This is the rear half of the cover round a robot's base. Datum: robot centre on the floor, y forward.

- Steel plates of radius 267 mm lie behind it at z 96–102 and 246–250. The lower one has a notch in its rear edge at x 0, 24 mm wide and 9 mm deep, for the receiver's seat and nut.
- Four bracket holes, 5 mm, at x ±150, z 126 and 220; the brackets' outer faces are at y −205.
- The front half has a 271 mm outer radius and a 275 mm bead at z 44. Its tongue runs from y 0.25 to a shoulder at y 5.25, with its face 1.75 mm inside the outer surface.
- A contact housing comes through from inside: nose 145 × 33 mm, centred at z 153; flange face at y −243, screw holes at x ±82.
- At x 0, a 12 mm receiver at z 110 and a 16 mm socket at z 66, both with panel nuts.
- Another cover starts at z 250.

It must take a 200 N kick and pass over 10 mm floor strips. 2,000 a year.

With this many seats and openings, and 2,000 a year, I mould it in ABS with a 3 mm wall. The tool opens straight back, so all six screw bosses point that way. Four end at y −205 on the brackets and two at y −243 on the housing's flange.

The inner wall has a radius of 268 mm, 1 mm outside the steel plates. A kick bends it that far and then lands on their edges.

At the side seams a 1.4 mm lip covers the front half's tongue with 0.35 mm of play, and stops 0.5 mm short of the shoulder.

The receiver and socket need flat seats on a round wall, so the wall there is faced at y −270 and made 3.5 mm thick. The pads that thicken it run the full 3.5 mm, out to y −270. A 3 mm pad behind the socket would end at y −269.5, and at its lowest edge, z 51–52, it would stand up to 0.5 mm off the bead's inner wall. A tool that opens straight back can't form that gap. The housing's opening is 145.5 × 33.5 mm. The lower edge is 30 mm above the floor, clear of the strips.

The part in OpenSCAD (millimetres):

```openscad
// Rear skirt.

$fn = 96;
eps = 0.01;

WALL = 3;
SEAM = 0.5;
// at the side seams the rear half's lip lies over the front half's tongue
LAP = 5;
LIP = 1.4;
RIB_DRAFT = 0.6;
// for ST4.2 thread-forming screws
BOSS_D = 8.4;
PILOT_D = 3.4;
SKIRT_R = 271;
SKIRT_Z = 30;
BEAD_R = 275;
BEAD_Z = 44;
RING_Z = 250;
SLOT_W = 145;
SLOT_H = 33;
SLOT_Z = 153;
RECEIVER_Z = 110;
RECEIVER_D = 12;
INLET_Z = 66;
INLET_D = 16;
PANEL_Y = -270;
PANEL_T = 3.5;
HOLDER_Y = -243;
HOLDER_SCREW_X = 82;
SKIRT_BRACKETS = [[150, -205], [-150, -205]];
SKIRT_BOSS_Z = [126, 220];

TIPS = [
    for (p = SKIRT_BRACKETS, z = SKIRT_BOSS_Z) [p[0], p[1], z],
    for (i = [1, -1]) [i * HOLDER_SCREW_X, HOLDER_Y, SLOT_Z]
];

function unit(v) = v / norm(v);

// Arc that rounds the outer corner p between a and b, counterclockwise.
function rounded(a, p, b, r, steps = 24) =
    let (
        u = unit(a - p),
        v = unit(b - p),
        half = acos(u * v) / 2,
        inward = unit(u + v),
        centre = p + inward * r / sin(half),
        middle = atan2(-inward[1], -inward[0]),
        sweep = 90 - half
    )
    [for (i = [0 : steps])
        let (t = middle + sweep * (2 * i / steps - 1))
        centre + r * [cos(t), sin(t)]];

// A rod that runs toward -y from its start.
module rod(d, start, length) {
    translate(start) rotate([90, 0, 0]) cylinder(d = d, h = length);
}

// Screw boss that grows from its tip toward the wall.
module boss(tip) {
    translate(tip) rotate([90, 0, 0])
        cylinder(r1 = BOSS_D / 2, r2 = BOSS_D / 2 + 60 * tan(0.7), h = 60);
}

// The boss's hole, cored down to the wall of the room.
module pilot(tip) {
    reach = sqrt(pow(SKIRT_R - WALL, 2) - pow(tip[0], 2)) + tip[1];
    depth = reach - 0.4;
    translate(tip) rotate([90, 0, 0]) translate([0, 0, -eps])
        cylinder(r1 = PILOT_D / 2 + eps * tan(0.6),
                 r2 = PILOT_D / 2 - depth * tan(0.6), h = depth + eps);
}

module skirt_section(inset) {
    foot = [BEAD_R - 10 - inset * 1.15, SKIRT_Z - 4];
    bead = [BEAD_R + 1 - inset * 1.1, BEAD_Z];
    neck = [SKIRT_R - inset, BEAD_Z + 12];
    polygon(concat(
        [[0, SKIRT_Z - 4], foot],
        rounded(foot, bead, neck, 8 - inset),
        [neck, [SKIRT_R - inset, RING_Z + 4], [0, RING_Z + 4]]
    ));
}

module skirt_form(inset) {
    rotate_extrude($fn = 360) skirt_section(inset);
}

// All that lies inboard of the lip's face, on both sides, with its draft.
module lip_rebate() {
    for (side = [0, 1])
        mirror([side, 0, 0])
            translate([0, -SEAM / 2, 0])
                multmatrix([[1, tan(RIB_DRAFT), 0, 0],
                            [0, 1, 0, 0],
                            [0, 0, 1, 0],
                            [0, 0, 0, 1]])
                    translate([0, 2 * LAP, 0]) rotate([90, 0, 0])
                        linear_extrude(2 * LAP) skirt_section(LIP);
}

module skirt_half() {
    difference() {
        intersection() {
            skirt_form(0);
            translate([-2 * BEAD_R, LAP - SEAM / 2 - 2 * BEAD_R, SKIRT_Z])
                cube([4 * BEAD_R, 2 * BEAD_R, RING_Z - SEAM - SKIRT_Z]);
        }
        difference() {
            skirt_form(WALL);
            for (tip = TIPS) boss(tip);
        }
        lip_rebate();
        for (tip = TIPS) pilot(tip);
    }
}

ports = [[RECEIVER_Z, RECEIVER_D], [INLET_Z, INLET_D]];

difference() {
    union() {
        skirt_half();
        for (p = ports)
            rod(p[1] + 14, [0, PANEL_Y + PANEL_T, p[0]], PANEL_T); // long enough to meet the bead's inner wall
    }
    translate([0, HOLDER_Y, SLOT_Z]) rotate([90, 0, 0])
        linear_extrude(40)
            offset(r = 5) square([SLOT_W + SEAM - 10, SLOT_H + SEAM - 10], center = true);
    for (p = ports) {
        rod(p[1] + 11, [0, PANEL_Y, p[0]], 10);
        rod(p[1] + SEAM, [0, HOLDER_Y, p[0]], 40);
    }
}
```
